A robot's forearm folds against its lower arm. If it overruns its software limit, a cushion must meet it before metal does. There is one cushion for each direction.

- Place: a cast aluminium pocket, 42 x 26 mm with 6 mm corner radii and a flat floor.
- The forearm should first touch a plane 6 mm above the pocket's floor.
- The casting round the pocket lies 3.3 mm below that plane at one place and 3.8 mm at the other. The same piece must suit both.
- Push: up to 2.0 kN, from the elbow drive's 204 N m peak on a 104 mm lever. It is no crash stop.
- The pocket is as cast, so its walls vary a little.
- Grease and dust are about; 5 to 40 °C.
- 4,000 a year.

A flat pad does the whole job, so I cut it from 6 mm NBR sheet on a steel-rule die. NBR stands the grease. The 6 mm thickness puts its face on the touch plane, and about 3.3 mm of it, at the shallower place, stands proud of the casting to be squeezed.

The outline is 40 x 24 mm with 5 mm corners. That leaves 1 mm all round in the pocket, for the casting's tolerance, surplus glue and some bulging of the rubber. The face has about 940 mm², so 2.0 kN spread over it is 2.1 MPa, which calls for a hard grade of about 90 Shore A.

Glue on the pocket's floor holds the pad, and the pocket's walls keep it from being pushed sideways. It therefore needs no holes, and with both faces alike it can't be fitted the wrong way round.

CAD program (build123d, mm):

```python
"""Elbow buffer."""

import math
from collections import namedtuple
from build123d import *

AXIS = (0, 0)


def corners(at, a, b, *r):
    """The corners of a rectangle a x b, anticlockwise; with r, as circles."""
    return [(at[0] + i * a / 2, at[1] + j * b / 2, *r) for i, j in ((1, -1), (1, 1), (-1, 1), (-1, -1))]


SLOT_TRAVEL = 2
BUFFER_PAD = corners(AXIS, 14, 30, 5)
BUFFER_T = 6


def outline(circles, inset=0.0, y=0.0):
    """The closed line in the plane at y that runs anticlockwise round circles (x, z, r); a negative radius is a hollow bend."""
    ring = [(x, z, max(r - inset, 0.3) if r > 0 else r - inset) for x, z, r in circles]
    normals = [math.atan2(b[1] - a[1], b[0] - a[0]) - math.acos((a[2] - b[2]) / math.dist(a[:2], b[:2])) for a, b in zip(ring, ring[1:] + ring[:1])]
    on = lambda c, turn: Vector(c[0] + c[2] * math.cos(turn), y, c[1] + c[2] * math.sin(turn))
    edges = []
    for k, circle in enumerate(ring):
        come, go = normals[k - 1], normals[k]
        swing = (go - come) % math.tau if circle[2] > 0 else -((come - go) % math.tau)
        edges.append(Edge.make_three_point_arc(on(circle, come), on(circle, come + swing / 2), on(circle, go)))
        edges.append(Edge.make_line(on(circle, go), on(ring[(k + 1) % len(ring)], go)))
    return Wire(edges)


def flat_face(circles, inset=0.0):
    """The face in XY inside the outline round circles, looking up."""
    face = Face(outline(circles, inset)).rotate(Axis.X, -90)
    return face if face.normal_at().Z > 0 else -face


Plate = namedtuple("Plate", "side t holes taps slots", defaults=((), (), ()))  # holes, taps and slots: (diameter, points)
sizes = Plate(BUFFER_PAD, BUFFER_T)

with BuildPart() as flat:
    with BuildSketch():
        add(flat_face(sizes.side))
        for d, points in (*sizes.holes, *sizes.taps):
            with Locations(points):
                Circle(d / 2, mode=Mode.SUBTRACT)
        for d, points in sizes.slots:
            with Locations(points):
                SlotCenterToCenter(SLOT_TRAVEL, d, mode=Mode.SUBTRACT)
    extrude(amount=sizes.t, dir=(0, 0, 1))

result = flat.part
```
